A hood on a cabinet's roof carries a camera and, in front of it, a tablet. This part is the front of the hood's column and the underside of its canopy. Measure from the cabinet roof and the camera's axis, which is on the middle.

- It fits inside a steel band: 134.8 mm off the middle up to 37 mm behind the axis, then curving in to a nose 53 mm ahead.
- Column face 39 mm behind the axis; underside 94 mm up.
- Roof screws: M4 from below, 51 mm behind the axis, 105 mm either side.
- Camera arm: two M4 screws, 57 mm up, 45 mm apart.
- Camera neck: 26 mm across, its top 95 mm up.
- Tablet bracket: two M4 screws from below, 41 mm ahead, 50 mm apart.
- Tablet leads: a grommet for a 25 mm hole in the column, 64 mm up, 55 mm to the right as seen from the front.
- Load at the bracket's screws: 10 N x 182 mm from a push on the tablet, plus 700 N mm of weight. Touching the tablet should hardly move the camera.
- 300 a year.

Camera and tablet hang from the same sheet, so stiffness matters more than strength here. The part is 1.9 mm DC01, laser-cut, bent twice into a Z, welded to the band along its rim and powder coated. Stiffness grows with the cube of thickness: 1.9 mm is twice as stiff as 1.5.

The foot turns 22 mm back into the column, which keeps the roof in front clear. The wall rises 94 mm, and the canopy then runs forward to the band's nose.

All M4 points are 5.4 mm holes for clinch nuts, because the sheet alone would hold under three turns of thread. The camera's neck ends within the sheet, in a 28 mm hole with 1 mm of play all round.

The canopy is narrowest in bending at the bracket's screws, with 117 mm of sheet besides the holes. There 1820 + 700 = 2520 N mm over 71 mm³ gives about 36 MPa, even without the band's help.

The part in CadQuery (millimetres):

```python
"""Hood soffit. Front of the column, and the underside of the canopy.

The cabinet roof is at z = 446 and the camera's axis at x = 3, y = 0; x points forward and y to the right as seen from the front.
"""

import math

import cadquery as cq

T = 1.21
T_HEAVY = 1.9
BEND_HEAVY = 2
M4_CLINCH = 5.4
USB_HOLE = 25
SIDES = (-1, 1)
REAR, FRONT = -152, 153
SIDE = 136
BACK = -127
ROOF = 446
FOOT = 22
INSIDE = SIDE - T
SOFFIT = 540
COLUMN = -36
HOOD_PLAN = [(BACK, -SIDE), (-1, -SIDE, 66), (104, 0, 176), (-1, SIDE, 66), (BACK, SIDE)]
AXIS = 3
CAMERA_Z = 491
ARM_HIGH = 24
ARM_PITCH = 45

HOOD_SCREWS = [(COLUMN - 12, s * 105) for s in SIDES]
ARM_SCREWS = [(s * ARM_PITCH / 2, CAMERA_Z + ARM_HIGH / 2) for s in SIDES]
BRACKET_SCREWS = [(44, s * 25) for s in SIDES]
COLUMN_GROMMET = (55, 510)


def holes(plane, origin, places, d, depth=12):
    """Cutters that reach depth to both sides of the plane."""
    return cq.Workplane(plane, origin=origin).pushPoints(places).circle(d / 2).extrude(depth, both=True)


def hood_room():
    """The plan inside the hood's band, as a tall block."""
    (corner_x, _, corner_r), (nose_x, _, nose_r) = HOOD_PLAN[1:3]
    turn = math.atan2(SIDE, nose_x - corner_x)
    # centres of the rounded corners
    side_x = corner_x - (corner_r + T) * math.tan(turn / 2)
    side_y = INSIDE - corner_r
    front_x = nose_x - (nose_r + T) / math.sin(turn)

    side_mid = (side_x + corner_r * math.sin(turn / 2), side_y + corner_r * math.cos(turn / 2))
    side_end = (side_x + corner_r * math.sin(turn), side_y + corner_r * math.cos(turn))
    nose_end = (front_x + nose_r * math.sin(turn), nose_r * math.cos(turn))
    return (
        cq.Workplane("XY")
        .moveTo(REAR, -INSIDE)
        .lineTo(side_x, -INSIDE)
        .threePointArc((side_mid[0], -side_mid[1]), (side_end[0], -side_end[1]))
        .lineTo(nose_end[0], -nose_end[1])
        .threePointArc((front_x + nose_r, 0), nose_end)
        .lineTo(*side_end)
        .threePointArc(side_mid, (side_x, INSIDE))
        .lineTo(REAR, INSIDE)
        .close()
        .extrude(600)
    )


outer = BEND_HEAVY + T_HEAVY
sheet = (
    cq.Workplane("XZ")
    .moveTo(COLUMN - FOOT, ROOF)
    .lineTo(COLUMN - outer, ROOF)
    .tangentArcPoint((COLUMN, ROOF + outer), relative=False)
    .lineTo(COLUMN, SOFFIT - BEND_HEAVY)
    .tangentArcPoint((COLUMN + BEND_HEAVY, SOFFIT), relative=False)
    .lineTo(FRONT, SOFFIT)
    .lineTo(FRONT, SOFFIT + T_HEAVY)
    .lineTo(COLUMN + BEND_HEAVY, SOFFIT + T_HEAVY)
    .tangentArcPoint((COLUMN - T_HEAVY, SOFFIT - BEND_HEAVY), relative=False)
    .lineTo(COLUMN - T_HEAVY, ROOF + outer)
    .tangentArcPoint((COLUMN - outer, ROOF + T_HEAVY), relative=False)
    .lineTo(COLUMN - FOOT, ROOF + T_HEAVY)
    .close()
    .extrude(SIDE, both=True)
)

soffit = (
    sheet.intersect(hood_room())
    .cut(holes("XY", (0, 0, ROOF), HOOD_SCREWS, M4_CLINCH))
    .cut(holes("YZ", (COLUMN, 0, 0), ARM_SCREWS, M4_CLINCH))
    .cut(holes("XY", (0, 0, SOFFIT), BRACKET_SCREWS, M4_CLINCH))
    .cut(holes("XY", (0, 0, SOFFIT), [(AXIS, 0)], 28))
    .cut(holes("YZ", (COLUMN, 0, 0), [COLUMN_GROMMET], USB_HOLE))
)

result = soffit
```
